A child paints this piece as the face and chest of a small walking robot, and it also ties the front of the frame together without glue. Measured from the centre line (x) and the motor shaft (z), two 3 mm motor plates centred at x ±10.9 push tenons 5.1 mm high and 3 mm long into its back at z 3.5 and 29, and two 3 mm arms with inner faces at x ±16.5 slide in from the sides with solid wrists 5.02 mm high at z 26.5. It should hide a motor 19 mm wide that reaches z 53, while the legs swing past with inner faces at x ±23, never higher than z 43; 30,000 a year, with an outline that changes each season.

A broad paintable face and a new outline each season point to 3 mm plywood cut by laser, where a new figure costs only a new file.

The legs set the width. The head is 44 mm wide and the chest at most 43.5, which leaves 1 mm to each leg. The round ears reach x ±26, so they sit at z 53, where their lower edge is 6 mm above the highest point of the legs. The head ends at z 67.5 and covers the motor; a half-ellipse skirt runs down to z −10.

Four mortises, 5 mm high and 3.15 mm wide, grip the motor plates' tenons. The wrists enter 5 mm notches that flare at the mouth, so a solid wrist finds its way in. Between notch and mortise 4 mm of wood remains.

The part in build123d (millimetres):

```python
"""Figure plate, lying flat: height from the motor shaft runs along y, and the back is at z = 0."""

from build123d import *

PLY = 3  # each lot of sheets is measured, and the joints are cut to that thickness
PLAY = 0.15  # room for the scatter of the sheet's thickness, in mortises
TENON = 5
LEAD_IN = 0.3
CASE_X = 9.4  # half the gearbox's width
SHAFT_L = 37
FLAT_L = 8
SHOULDER_X = SHAFT_L / 2 - FLAT_L  # where the flats begin
HEAD_W, HEAD_BOTTOM, HEAD_TOP = 44, 36.5, 67.5
EAR_R, EAR_Z = 4, 53
NECK_W = 35
CHEST_TOP_W, CHEST_BOTTOM_W, CHEST_BOTTOM, CHEST_TOP, CHEST_R = 41, 43.5, 5, 35.5, 2.5
SKIRT_W, SKIRT_DROP = 37.5, 15
PLATE_X = CASE_X  # inner face; two bolts draw the plates on to the gearbox
TENON_Z = (3.5, 29)
BAY_X = SHOULDER_X + 2 * PLY  # inner face of the arms
GUIDE_Z = 26.5
SIDES = (1, -1)


def rounded(*corners):
    """A face from corners (x, y) or (x, y, radius)."""
    with BuildSketch() as face:
        with BuildLine():
            FilletPolyline([c[:2] for c in corners], radius=[c[2] if len(c) > 2 else 0 for c in corners], close=True)
        make_face()
    return face.sketch


def span(x0, x1, y0, y1):
    """A rectangle between two x and two y."""
    with BuildSketch() as face:
        with Locations(((x0 + x1) / 2, (y0 + y1) / 2)):
            Rectangle(abs(x1 - x0), abs(y1 - y0))
    return face.sketch


def both_edges(x, *heights):
    """Places on the left and right edges, each with its x pointing outward."""
    return [Location((side * x, z), 90 - 90 * side) for side in SIDES for z in heights]


with BuildPart() as part:
    with BuildSketch():
        add(span(-HEAD_W / 2, HEAD_W / 2, HEAD_BOTTOM, HEAD_TOP))
        with Locations([(side * HEAD_W / 2, EAR_Z) for side in SIDES]):
            Circle(EAR_R)
        add(span(-NECK_W / 2, NECK_W / 2, CHEST_TOP, HEAD_BOTTOM))
        add(rounded((-CHEST_BOTTOM_W / 2, CHEST_BOTTOM, CHEST_R), (CHEST_BOTTOM_W / 2, CHEST_BOTTOM, CHEST_R),
                    (CHEST_TOP_W / 2, CHEST_TOP, CHEST_R), (-CHEST_TOP_W / 2, CHEST_TOP, CHEST_R)))
        with Locations((0, CHEST_BOTTOM)):
            Ellipse(SKIRT_W / 2, SKIRT_DROP)
        with Locations([(side * (PLATE_X + PLY / 2), z) for side in SIDES for z in TENON_Z]):
            Rectangle(PLY + PLAY, TENON, mode=Mode.SUBTRACT)
        with Locations(both_edges(BAY_X, GUIDE_Z)):  # notches for the wrists, with a wider mouth
            add(rounded((0, -TENON / 2), (PLY, -TENON / 2), (2 * PLY, -TENON / 2 - 2 * LEAD_IN), (2 * PLY, TENON / 2 + 2 * LEAD_IN),
                        (PLY, TENON / 2), (0, TENON / 2)), mode=Mode.SUBTRACT)
    extrude(amount=PLY)

result = part.part
```
